A gantry's cross beam rests on two carriages, and this part joins it to one of them. Datum: the centre of the carriage's top face, x forward, y along the beam.

- Carriage: 54 mm in x, 48 mm in y, with four M4 threads 10 mm deep on a 30 mm square.
- Beam: on edge, 40 mm high and 15 mm deep, corners of radius 1. Its back is at x = -21 mm. The back has slots 15 mm above and below its middle, with M4 square nuts 2.2 mm thick behind 1.6 mm lips.
- A slide on the beam hangs 4 mm below the beam's lower edge, from x = 6 to 44 mm. This part must stop it at y = 20 mm.

The tool puts up to 170 N, up or down, 138 mm ahead of the beam's back. 600 a year, for indoor use.

The beam needs a seat below and a wall behind, so the shape is an L, 40 mm wide. It is sawn from 6061-T6 angle stock and milled, which wastes far less than a solid block.

The base is 54 mm long and 8 mm thick. Its four M4 heads sink 4.5 mm, so the beam lies flat over the rear two, with 3.5 mm left beneath. At this height the base also stands 4 mm into the slide's path, and its edge at y = 20 mm is the stop.

The back is 6 mm thick, with four M4 holes at y = ±14 mm: 6 + 1.6 + 2.2 mm suits a 10 mm screw. If it took the whole moment, 170 x 141 = 24 N m, the lower screw row (31 x 6 mm net) would see about 129 MPa, roughly half the yield stress.

The inner corner has a radius of 0.8 mm, under the beam's 1 mm, so the beam seats on both faces.

CAD program (OpenSCAD, mm):

```openscad
// Bridge angle.

$fn = 96;

eps = 0.01;

// The four corners of a hole pattern.
function grid(along, across) =
    [for (c = [[-1, -1], [1, -1], [1, 1], [-1, 1]]) [c[0] * along / 2, c[1] * across / 2]];

CLEAR_M4 = 4.5;      // ISO 273 clearance hole
SINK_M4 = [8, 4.5];  // counterbore for ISO 4762 heads: diameter, depth
WIDTH = 40;
SLOTS = [-15, 15];
CARRIAGE_L = 54;
TABLE_HOLES = grid(30, 30);
// bridge angle's base and root radius; its back
ANGLE_BASE = 8;
ANGLE_ROOT = 0.8;
BACK_T = 6;
ANGLE_HOLES = [for (y = [-14, 14], z = SLOTS) [y, z]];

// Side view: x along the carriage, y up.
module angle_profile() {
    offset(r = -ANGLE_ROOT) offset(delta = ANGLE_ROOT)
        translate([-CARRIAGE_L / 2, 0])
            difference() {
                square([CARRIAGE_L, ANGLE_BASE + WIDTH]);
                translate([BACK_T, ANGLE_BASE])  // the beam's seat
                    square([CARRIAGE_L, WIDTH + eps]);
            }
}

// Counterbored hole, down from the top of the base.
module table_hole() {
    translate([0, 0, -ANGLE_BASE - eps])
        cylinder(d = CLEAR_M4, h = ANGLE_BASE + 2 * eps);
    translate([0, 0, -SINK_M4[1]])
        cylinder(d = SINK_M4[0], h = SINK_M4[1] + eps);
}

module angle() {
    difference() {
        rotate([90, 0, 0])
            linear_extrude(WIDTH, center = true)
                angle_profile();

        for (p = TABLE_HOLES)
            translate([p[0], p[1], ANGLE_BASE])
                table_hole();

        for (p = ANGLE_HOLES)
            translate([-CARRIAGE_L / 2 - eps, p[0], ANGLE_BASE + WIDTH / 2 + p[1]])
                rotate([0, 90, 0])
                    cylinder(d = CLEAR_M4, h = BACK_T + 2 * eps);
    }
}

angle();
```
